Between a racer's right boot and the rear master cylinder we need a heel guard, 300 a year. It is held by the cylinder's own two M6 screws, at 104.5, 119.5 and 125.5, 74.5 mm rearward and up from the lower frame bolt, on bosses whose faces are 10 mm outboard of the frame. The guard should screen back to about 200, 120 mm, bear 100 N pressed inward at 160, 105 mm, and stand rain and spilt brake fluid.

Everything hangs from two screws at one end, so this is a cantilever: the heel presses 44 mm from the screw line, which gives 4.4 Nm.

Sheet is the cheapest way to a thin, wide shape at this volume. I use 7075-T6, 2.5 mm thick, laser cut, bent and anodised black. This alloy is stocked in that thickness. Across the two holes 52.5 mm of sheet is left, and there the 4.4 Nm gives about 80 MPa, far below the yield of some 470 MPa. This alloy cracks in tight bends, so the inner radius is 11 mm, 4.4 thicknesses.

The sheet lies flat on the bosses, then steps 1.5 mm outward over a 9 mm run. Further back its lower edge is folded 20 degrees inboard. The fold runs along the guard's length, so it stiffens the overhanging part and turns the edge away from the boot. The two 6.6 mm holes are laser cut with the outline: both lie in the flat ahead of the step, with no bend between them, so bending leaves their spacing true to the cylinder.

The part in FreeCAD (millimetres):

```python
"""Right guard. Flat at the screws, joggled outward, and with its lower edge folded in.

The origin is on the lower frame bolt's axis, level with the bosses' faces, 10 mm outboard of the frame.
y points up and z outboard. The numbers below count x rearward; the last step mirrors the guard,
so in the finished solid rearward is -x.
"""

from math import acos, atan2, cos, hypot, radians, sin, tan
import FreeCAD as App
import Part
from FreeCAD import Vector

M6_CLEAR = 6.6
CYLINDER_SCREWS = [(104.5, 119.5), (125.5, 74.5)]
EAR_R = 8
SHEET_T, CREASE_R = 2.5, 11  # stock sheet, bent at 4.4 thicknesses
RIGHT_TIP = (215.5, 128.5, 8)
RIGHT_GUARD = [(*CYLINDER_SCREWS[0], EAR_R), (97, 79, -19.5), (*CYLINDER_SCREWS[1], EAR_R),
               (147, 59, -15.5), (166.5, 82.5, 13), RIGHT_TIP, (195, 101.5, 40), (119, 164, -38.5)]  # its lower lobe is deep enough to fold
JOGGLE, JOGGLE_ANGLE, JOGGLE_L, JOGGLE_H = (133.5, 78.5), 25, 9, 1.5  # the run is wide enough for the press brake
FOLD, FOLD_ANGLE, FOLD_DOWN = (181, 94), -57, 20


def line(start, end):
    """A straight edge."""
    return Part.LineSegment(start, end).toShape()


def tangent_arc(start, along, end):
    """The arc that leaves start in the direction along and stops at end."""
    chord = end - start
    halfway = Vector(along).normalize() + Vector(chord).normalize()
    middle = start + halfway * (chord.Length ** 2 / 2 / halfway.dot(chord))
    return Part.Arc(start, middle, end).toShape()


def belt(circles, depth):
    """The prism, depth each way, inside a belt that runs anticlockwise round circles (x, y, r)."""
    runs = []
    for (x0, y0, r0), (x1, y1, r1) in zip(circles, circles[1:] + circles[:1]):
        dx, dy = x1 - x0, y1 - y0
        out = atan2(dy, dx) - acos((r0 - r1) / hypot(dx, dy))
        runs.append((Vector(x0 + r0 * cos(out), y0 + r0 * sin(out), -depth),
                     Vector(x1 + r1 * cos(out), y1 + r1 * sin(out), -depth)))
    edges = []
    for (start, end), (next_start, _) in zip(runs, runs[1:] + runs[:1]):
        edges += [line(start, end), tangent_arc(end, end - start, next_start)]
    return Part.Face(Part.Wire(edges)).extrude(Vector(0, 0, 2 * depth))


def strip(points, t, r, width):
    """Sheet bent to an inner radius r; its middle runs through points (x, z), the first leg along x."""
    points = [Vector(x, -width / 2, z) for x, z in points]
    edges = []
    for side in (points, points[::-1]):  # out along the top, back along the bottom
        legs = [(b - a).normalize() for a, b in zip(side, side[1:])]
        lefts = [Vector(-leg.z, 0, leg.x) * (t / 2) for leg in legs]
        start, end = side[0] + lefts[0], side[-1] + lefts[-1]
        for i, corner in enumerate(side[1:-1]):
            setback = (r + t / 2) * tan(legs[i].getAngle(legs[i + 1]) / 2)
            bend = corner - legs[i] * setback + lefts[i]
            bend_end = corner + legs[i + 1] * setback + lefts[i + 1]
            edges += [line(start, bend), tangent_arc(bend, legs[i], bend_end)]
            start = bend_end
        edges += [line(start, end), line(end, side[-1] - lefts[-1])]
    return Part.Face(Part.Wire(edges)).extrude(Vector(0, width, 0))


def place(location, body):
    """The body, moved to a location."""
    moved = body.copy()
    moved.Placement = location * body.Placement
    return moved


far, lead = 150, CREASE_R / 4  # lead: where the joggled sheet ends, before the fold
Y, Z = Vector(0, 1, 0), Vector(0, 0, 1)
joggle = App.Placement(Vector(*JOGGLE, SHEET_T / 2), App.Rotation(Z, JOGGLE_ANGLE))
fold = App.Placement(Vector(*FOLD, SHEET_T / 2 + JOGGLE_H), App.Rotation(Z, FOLD_ANGLE))
flange = fold * App.Placement(Vector(0, 0, 0), App.Rotation(Y, FOLD_DOWN))
mitre = fold * App.Placement(Vector(0, 0, 0), App.Rotation(Y, 90 + FOLD_DOWN / 2))
sheet_end = fold * App.Placement(Vector(-lead, 0, 0), App.Rotation(Y, 90))
beyond = Part.makeBox(2 * far, 2 * far, far, Vector(-far, -far, 0))

blank = belt(RIGHT_GUARD, 30)
folded_blank = place(flange * fold.inverse(), blank)
outline = blank.cut(place(mitre, beyond)).fuse(folded_blank.common(place(mitre, beyond)))

joggled = strip([(-far, 0), (0, 0), (JOGGLE_L, JOGGLE_H), (far, JOGGLE_H)], SHEET_T, CREASE_R, 2 * far)
folded = strip([(-lead, 0), (0, 0), (far, -far * tan(radians(FOLD_DOWN)))], SHEET_T, CREASE_R, 2 * far)
screw_holes = [Part.makeCylinder(M6_CLEAR / 2, 60, Vector(x, y, -30)) for x, y in CYLINDER_SCREWS]

guard = (
    place(joggle, joggled)
    .common(outline)
    .cut(place(sheet_end, beyond))
    .fuse(place(fold, folded).common(outline))
    .cut(screw_holes)
    .removeSplitter()
    .mirror(Vector(0, 0, 0), Vector(1, 0, 0))
)

result = guard
Part.show(result)
```
